Eight pillars hold the top deck of a racing quadcopter above its main deck.

- Gap between the decks: 25 mm.
- An M3 x 8 screw enters each end, through 2.5 mm of deck below and 2 mm above.
- Printed mounts slide over some of the pillars. Their bores will be made to suit, but the outside must be round and free of steps.
- A propeller tip passes 6.9 mm from the axis of the end pillars, and a mount's wall has to fit in between.
- Pack and camera press on the top deck with 30 N in all; crashes load it sideways.
- The screws come out often for repairs.
- 4,000 a year, as light as is sensible.

The flying load is small, 30 N over eight pillars, so repeated screwing and the propeller's clearance decide the shape. I turn the pillar from 6061-T6 bar: metal threads outlast plastic ones when the deck comes off often, and steel would weigh nearly three times as much.

A diameter of 5 mm leaves 1 mm of wall round the M3 thread and 4.4 mm to the propeller tip, which is room for a mount. The screws reach 5.5 mm and 6 mm into the ends. Threads 7.5 mm deep mean that they clamp the deck before they run out of thread. The drill goes on to 9.5 mm to give the tap room, and about 4.5 mm stays solid in the middle. Both ends have a 0.2 mm chamfer, so that a mount starts easily.

The model, in CadQuery:

```python
"""Standoff."""

from math import radians, tan
import cadquery as cq

M3 = 3
M3_CORE = 2.5
STANDOFF_H = 25
STANDOFF_D, STANDOFF_CHAMFER = 5, 0.2
STANDOFF_THREAD, STANDOFF_DRILL = 7.5, 9.5


def turned(profile):
    """A half section (radius, height), revolved about z."""
    return cq.Workplane("XZ").polyline(profile).close().revolve(360, (0, 0), (0, 1))


point = M3_CORE / 2 / tan(radians(59))
hole = [(0, 0), (M3 / 2, 0), (M3 / 2, STANDOFF_THREAD), (M3_CORE / 2, STANDOFF_THREAD), (M3_CORE / 2, STANDOFF_DRILL), (0, STANDOFF_DRILL + point)]
post = (
    cq.Workplane("XY")
    .circle(STANDOFF_D / 2)
    .extrude(STANDOFF_H)
    .edges("%CIRCLE")
    .chamfer(STANDOFF_CHAMFER)
    .cut(turned(hole))
    .cut(turned([(r, STANDOFF_H - z) for r, z in hole]))
)

result = post
```
